Needed: 10,000 closures a year for the blind end of a 16 mm air cylinder. The closure seals the end and takes the blow when the piston returns.

Measured inward from the housing's rear face:

- the mouth is 19 mm wide to 3.5 mm, then 18 mm to a shoulder at 7.5 mm, where the 16 mm bore begins;
- a retaining ring's inner face is at 2.6 mm;
- an O-ring 15 × 1.5 mm seals against the 18 mm seat.

The piston lands on an elastic ring, 14.6 mm outside and 8.8 mm inside, level with the shoulder. A central hub of 7.96 mm with a screw head stands 1.3 mm proud of that ring and moves a further 0.65 mm in a hard stop. It must never touch.

Loads are 900 N per blow and 15 bar at proof.

The closure has to fill the 4.9 mm between retaining ring and shoulder, seal, and leave room for the piston's hub. It is a plain round part, so it is turned from 6061-T6 bar and anodised.

A recess 8.5 mm wide and 2.6 mm deep clears the hub. With 1.3 mm standing proud, another 1.3 mm is free, twice the travel of a hard stop. The recess is narrower than the elastic ring's 8.8 mm bore, so the ring lands on a nearly full flat face. A floor 2.3 mm thick remains.

At proof the air pushes with π/4 × 18² × 1.5 = 382 N, so the 900 N blow governs. It goes into the retaining ring through an 18.9 mm rim, whose flat face ends 0.25 mm from the mouth's wall, which keeps the bending arm on the ring short.

The O-ring groove has a 15.6 mm root: 1.2 mm of height for a 1.5 mm cord, a 20% squeeze.

CAD program (FreeCAD, mm):

```python
"""Rear cap. Its outer face is z = 0, 2.6 mm inside the housing's rear face, and z runs inward."""

import FreeCAD as App
import Part
from FreeCAD import Vector

LEAD_IN = 0.3
EDGE = 0.2
PILOT_PLAY = 0.05
CAP_MOUTH_D = 19
CAP_SEAT_D, CAP_SEAT_L = 18, 7.5
RING_GROOVE_W = 1.1
RING_GROOVE_AT = 1.5
CAP_SUNK = RING_GROOVE_AT + RING_GROOVE_W
CAP_D, CAP_L = CAP_SEAT_D - PILOT_PLAY, CAP_SEAT_L - CAP_SUNK
CAP_RIM_D, CAP_RIM_L = CAP_MOUTH_D - 2 * PILOT_PLAY, 0.8  # bears on the retaining ring
O_GROOVE_D, O_GROOVE_AT, O_GROOVE_W = 15.6, 1.7, 2  # for O-ring 15 x 1.5
HEAD_ROOM_D, HEAD_ROOM_L = 8.5, 2.6  # clears hub and piston screw until the cushion has sunk 1.3


def half_section(*corners):
    """Face to revolve about z, through corners given as (diameter, z)."""
    points = [Vector(d / 2, 0, z) for d, z in corners]
    return Part.Face(Part.makePolygon(points + points[:1]))


def bore_tool(*corners):
    """Solid of a round hole that runs down from z = 0, through corners given as (diameter, depth)."""
    wall = [(d, -depth) for d, depth in corners]
    floor = [(0, wall[-1][1])] if wall[-1][0] else []
    return half_section((0, wall[0][1]), *wall, *floor).revolve(Vector(0, 0, 0), Vector(0, 0, 1), 360)


def mouth(d, depth=0, size=LEAD_IN):
    """Corners of a chamfered hole mouth."""
    return (d + 2 * size, depth), (d, depth + size)


def cap_outside():
    """Corners of a cap from its outer face to the face that stands on the housing's shoulder."""
    groove_end = O_GROOVE_AT + O_GROOVE_W
    return [(CAP_RIM_D - 2 * EDGE, 0), (CAP_RIM_D, EDGE), (CAP_RIM_D, CAP_RIM_L), (CAP_D, CAP_RIM_L), (CAP_D, O_GROOVE_AT), (O_GROOVE_D, O_GROOVE_AT),
            (O_GROOVE_D, groove_end), (CAP_D, groove_end), (CAP_D, CAP_L - LEAD_IN), (CAP_D - 2 * LEAD_IN, CAP_L)]


section = half_section((0, 0), *cap_outside(), (0, CAP_L))
head_room = bore_tool(*mouth(HEAD_ROOM_D, size=EDGE), (HEAD_ROOM_D, HEAD_ROOM_L))
cap = section.revolve(Vector(0, 0, 0), Vector(0, 0, 1), 360)
cap = cap.cut(head_room.translated(Vector(0, 0, CAP_L)))

result = cap
Part.show(result)
```
